Please design the surround for the two push keys on top of a floor-cleaning robot. It lies on a flat deck and is the part people look at and touch.

Datum: the point midway between the keys, on the deck. The keys are 16 mm across, 12 mm to the left and right of it, and their tops stand 2.8 mm over the deck. They move down 0.3 mm and must not rub. A status light shines up through a 2.5 mm hole in the deck, 4.5 mm behind the datum; it should appear as a small dot. A moulding stub on the deck, up to 0.6 mm high and 6 mm across, sits 7 mm ahead of the datum. For your own part's stub the deck has a hollow 4 mm across and 0.7 mm deep, 9 mm behind the datum.

A 1.5 mm thick sheet covers the rest of the deck and will be cut round your outline. Stay within 35 mm to the rear, where a turret begins. We need 50,000 a year.

The surround should look like one surface with the keys, so I make it 2.8 mm thick, flush with their tops. It then stands 1.3 mm above the cover sheet, and a 0.8 mm chamfer softens that edge.

I mould it in polycarbonate in a polished mould, because it has to be glossy and take knocks. The outline is 52 × 26 mm with 8 mm corners, which leaves at least 4.7 mm of material beside each key. The key holes are 16.5 mm, a gap of 0.25 mm all round. A 1.5 mm pinhole turns the light below into a dot.

The back is flat for glue, except for a hollow 8 mm wide and 0.7 mm deep over the deck's stub. Without it the bezel would rock on the stub. There are still 2.1 mm of plastic above the hollow, so it should not show in the gloss. The mould feeds the bezel from the back, 9 mm behind the datum, so that its own stub, at most 3 mm across and cut to 0.6 mm or less, lies in the deck's hollow.

The part in CadQuery (millimetres):

```python
"""Key bezel, in the robot's coordinates: the brief's datum lies at (-93, 0, 72), ahead is -x and up is +z."""

import cadquery as cq


def both(*points):
    """Each point and its twin on the other side."""
    return [(x, side * y) for x, y in points for side in (1, -1)]


STUB_ROOM = 0.7                               # left for the stub of a sprue by the piece that lies against it
DECK = 72
KEYS = both((-93, 12))
KEY_D = 16
BEZEL, BEZEL_TOP = (-106, -80, -26, 26), 74.8
PINHOLE, PINHOLE_D = (-88.5, 0), 1.5          # shows the keys' light
DECK_SPRUE = (-100, 0)

x0, x1, y0, y1 = BEZEL
deck = cq.Workplane("XY", origin=(0, 0, DECK))

p = (
    deck.center((x0 + x1) / 2, (y0 + y1) / 2)
    .rect(x1 - x0, y1 - y0)
    .extrude(BEZEL_TOP - DECK)
    .edges("|Z").fillet(8)
    .faces(">Z").edges().chamfer(0.8)
)

holes = (
    deck.pushPoints(KEYS).circle((KEY_D + 0.5) / 2)
    .pushPoints([PINHOLE]).circle(PINHOLE_D / 2)
    .extrude(BEZEL_TOP - DECK)
)
pocket = deck.pushPoints([DECK_SPRUE]).circle(8 / 2).extrude(STUB_ROOM, taper=20)

result = p.cut(holes).cut(pocket)
```
